A slider drops wood screws, 4 x 40 mm with 8 mm heads, point down into one of two outlets. From there air must carry them away through a hose. Datum: midway between the outlets; y to the back.

- Outlets at x = ±25, y = 0, entered from above. A point may trail by several millimetres as it arrives.
- Below, each outlet takes a 12 mm tube, 10 mm deep, whose entry is 11 mm wide.
- Air at 6 bar comes from behind through an M5 fitting for each outlet.
- The blast has to pull the screw down and must not blow it back at the slider.
- Two M5 bolts pass down at x = ±45, y = -1, and hold the slider's housing on top.

The feeder needs one; we build 100 a year.

Blowing straight across the bore would send air up as well as down. Each outlet therefore works as an ejector: a 2 mm jet, 30 degrees from vertical, enters the 9 mm bore about 14 mm above the bottom, just over the tube's mouth. It drives air down the tube and draws more in from above, so the screw is sucked along.

The angle also makes the jet easy to drill, because the drill goes in from below through the 12.1 mm tube seat. It meets a 10 mm deep M5 port from the rear face. The jet must be drilled before the 9 mm bore: the drill then starts square on the seat's conical floor, whereas it would meet the wall of a finished bore at only 30 degrees and skid.

A 60 degree funnel, 25 mm wide at the top, catches a trailing point. The block is 110 x 35 x 40 mm, which leaves almost 5 mm between funnel and bolt hole.

At this volume it is milled from 6061 and drilled from three sides.

The part in CadQuery (millimetres):

```python
"""Outlet block. The brief's datum, midway between the outlets, lies at x = 58, y = 254; the underside is at z = 90."""

import math
import cadquery as cq

BOTH = (-1, 1)
CLEAR = {3: 3.4, 4: 4.5, 5: 5.5, 6: 6.6, 8: 9, 10: 11}  # ISO 273 clearance holes
SCREW_WAY = 9
FEED_TUBE_IN = 10
FEED_SEAT = 12.1
FUNNEL_ANGLE = 60
TRACK_X = 58
NOTCH_Y = 264
GATE_Z, OUTLET_X, OUTLET_Y, OUTLET_H, FUNNEL = 90, (3, 113), (237, 272), 40, 25  # the funnels catch a point that trails
JET, JET_Z, JET_ANGLE, JET_PORT = 2, 22, 30, (5, 10)  # the blast points down the outlet as an ejector, and draws air in at the funnel
GATE_STROKE = 25
GATE_POSTS = [(13, 253), (103, 253)]
CAM_THROW = 10
OUTLETS = [(TRACK_X + side * GATE_STROKE, NOTCH_Y - CAM_THROW) for side in BOTH]

JET_WAY = (0, -math.sin(math.radians(JET_ANGLE)), -math.cos(math.radians(JET_ANGLE)))
JETS = [(x, OUTLET_Y[1] - JET_PORT[1] + JET / 2, GATE_Z + JET_Z) for x, _ in OUTLETS]  # where each jet leaves its port
JET_L = JET_Z / math.cos(math.radians(JET_ANGLE))

top = GATE_Z + OUTLET_H
outlet = (
    cq.Workplane("XY", origin=(OUTLET_X[0], OUTLET_Y[0], GATE_Z))
    .box(OUTLET_X[1] - OUTLET_X[0], OUTLET_Y[1] - OUTLET_Y[0], OUTLET_H, centered=False)
    .faces(">Z")
    .workplane(origin=(0, 0, top))
    .pushPoints(OUTLETS)
    .cskHole(SCREW_WAY, FUNNEL, FUNNEL_ANGLE)
    .pushPoints(GATE_POSTS)
    .hole(CLEAR[5])
)

# feed tube seats, with pointed ends
seat = (
    cq.Workplane("XZ")
    .polyline([(0, 0), (FEED_SEAT / 2, 0), (FEED_SEAT / 2, FEED_TUBE_IN), (0, FEED_TUBE_IN + 0.3 * FEED_SEAT)])
    .close()
    .revolve(360, (0, 0, 0), (0, 1, 0))
)
for x, y in OUTLETS:
    outlet = outlet.cut(seat.translate((x, y, GATE_Z)))

# air ports in the back, and the jets that lead down from them
ports = (
    cq.Workplane("XZ", origin=(0, OUTLET_Y[1], 0))
    .pushPoints([(x, z) for x, _, z in JETS])
    .circle(JET_PORT[0] / 2)
    .extrude(JET_PORT[1])
)
outlet = outlet.cut(ports)
for jet in JETS:
    plane = cq.Plane(origin=jet, xDir=(1, 0, 0), normal=JET_WAY)
    outlet = outlet.cut(cq.Workplane(plane).circle(JET / 2).extrude(JET_L))

result = outlet
```
